A robot's leg turns on an upright pin in two sealed ball bearings, 20 × 42 × 12 mm, which share one 42 mm bore. This piece keeps their outer rings apart.

Requirements:
- The bearings' middles are 40 mm apart.
- It may touch each outer ring only outside a diameter of 37 mm.
- A part that turns with the pin fills the space inside, up to 36.4 mm in diameter. It is 28 mm long as well, and the pin's screw clamps it between the inner rings.
- It must slide into the bore by hand after the first bearing.
- Axial load: 115 N from the foot. The bearings' radial load goes straight into the bore.
- The bearings and a cover close the space, so it stays clean.
- Two are needed a year.

Middles 40 mm apart and rings 12 mm wide leave 28 mm, so that is the length. It is the size that matters, and the ring is faced to it after parting off. If it were longer than the turning part, the pin's screw would squeeze the balls between their rings. So I measure that part first and face the ring to the same length, or up to 0.05 mm shorter.

The outside is 41.8 mm, 0.2 mm under the bore, so the ring slides in without force. The inside is 37 mm. That keeps it on the outer rings and leaves 0.3 mm all round the turning part. Chamfers of 0.3 mm outside and 0.5 mm inside remove the burrs and ease both parts in.

The wall is 2.4 mm, and inside the chamfers each end keeps 199 mm². At 115 N it sees 0.6 MPa, so strength decides nothing. I turn it from 6061 bar, which cuts easily and is light.

The model, in FreeCAD:

```python
"""Outer spacer."""

import FreeCAD as App
import Part
from FreeCAD import Vector

LEAD_IN = 0.5
BEARING_D = 42
SHOULDER_D = 37
HIP_SPACER_L = 28


def make_outer_spacer():
    """Keeps the hip bearings' outer rings apart."""
    inner_r = SHOULDER_D / 2
    outer_r = (BEARING_D - 0.2) / 2
    chamfer = 0.3

    # The half section, to revolve about z
    points = [
        Vector(inner_r + LEAD_IN, 0, 0),
        Vector(inner_r, 0, LEAD_IN),
        Vector(inner_r, 0, HIP_SPACER_L - LEAD_IN),
        Vector(inner_r + LEAD_IN, 0, HIP_SPACER_L),
        Vector(outer_r - chamfer, 0, HIP_SPACER_L),
        Vector(outer_r, 0, HIP_SPACER_L - chamfer),
        Vector(outer_r, 0, chamfer),
        Vector(outer_r - chamfer, 0, 0),
    ]
    section = Part.Face(Part.makePolygon(points + points[:1]))
    return section.revolve(Vector(0, 0, 0), Vector(0, 0, 1), 360)


result = make_outer_spacer()
Part.show(result)
```
